- Needed: 2400 a year, eight to a pallet truck.
- Job: the bearing housing at each end of the links and levers that guide the truck's forks as they rise.
- It turns on a fixed 25 mm pin between two ribs whose inner faces are 128 mm apart. It needs 1 mm of play at each side.
- Each end takes a pressed-in flanged bush: 28 mm outside, 20 mm deep, with a flange 1.5 mm thick and 35 mm across.
- Link plates of 12 or 15 mm steel are welded round its outside.
- Load: up to 50 kN across the axis when the pallet's load lies off centre, shared by the two bushes, while it swings 39 degrees.
- Dusty indoor floors; no regreasing.

Length comes first: 128 less two flanges of 1.5 and two gaps of 1 leaves 123 mm. The bushes sit at the far ends, where they best resist the link's tilting. Each then carries 25 kN on 25 × 20 mm, which is 50 MPa on average.

The hub is a plain tube, 42 mm outside and 28 inside, in S355 because it is welded to the link plates. The 7 mm wall backs the bush and gives the weld something to bite on. The 42 mm outside also backs the whole 35 mm flange.

It is faced and drilled on the lathe. The 28 mm bore is finished only after welding, since the heat would pull a finished bore out of round and spoil the press fit. The bore runs straight through at one diameter, so both seats are cut in one pass and line up. Edges have a 0.5 mm chamfer to lead the bushes in.

The part in build123d (millimetres):

```python
"""Link hub."""

from build123d import *

LEAD_IN = 0.5
ROLLER_W = 80
PIN_D = 25
BUSH_WALL = 1.5
BUSH_FLANGE = 1.5
SIDE_PLAY = 0.5
FRAME_PLAY = 1
BUSH_OD = PIN_D + 2 * BUSH_WALL
RIB_T = 12
HUB_D = 42
ROCKER_IN = ROLLER_W / 2 + 1 + SIDE_PLAY
ROCKER_T = 10
ROCKER_OUT = ROCKER_IN + ROCKER_T
ARM_IN, ARM_T = ROCKER_OUT + BUSH_FLANGE + SIDE_PLAY, 12
ARM_OUT = ARM_IN + ARM_T
WEB_IN, WEB_T = ARM_OUT + BUSH_FLANGE + 2 * SIDE_PLAY, 8
WEB_OUT = WEB_IN + WEB_T
RIB_IN = WEB_OUT - RIB_T
HUB_HALF = RIB_IN - FRAME_PLAY - BUSH_FLANGE


def boss(d, z0, z1, points=((0, 0),), plane=Plane.XY, mode=Mode.ADD):
    """Round bosses on the part being built, between two heights over a plane."""
    add([Solid.make_cylinder(d / 2, z1 - z0, Plane(plane.from_local_coords((x, y, z0)), plane.x_dir, plane.z_dir)) for x, y in points], mode=mode)


def bore(d, z0, z1, points=((0, 0),), plane=Plane.XY):
    boss(d, z0, z1, points, plane, Mode.SUBTRACT)


d = HUB_D
half = HUB_HALF

with BuildPart() as tube:
    boss(d, -half, half)
    bore(BUSH_OD, -half, half)
    chamfer(tube.edges().filter_by(GeomType.CIRCLE), LEAD_IN)

result = tube.part
```
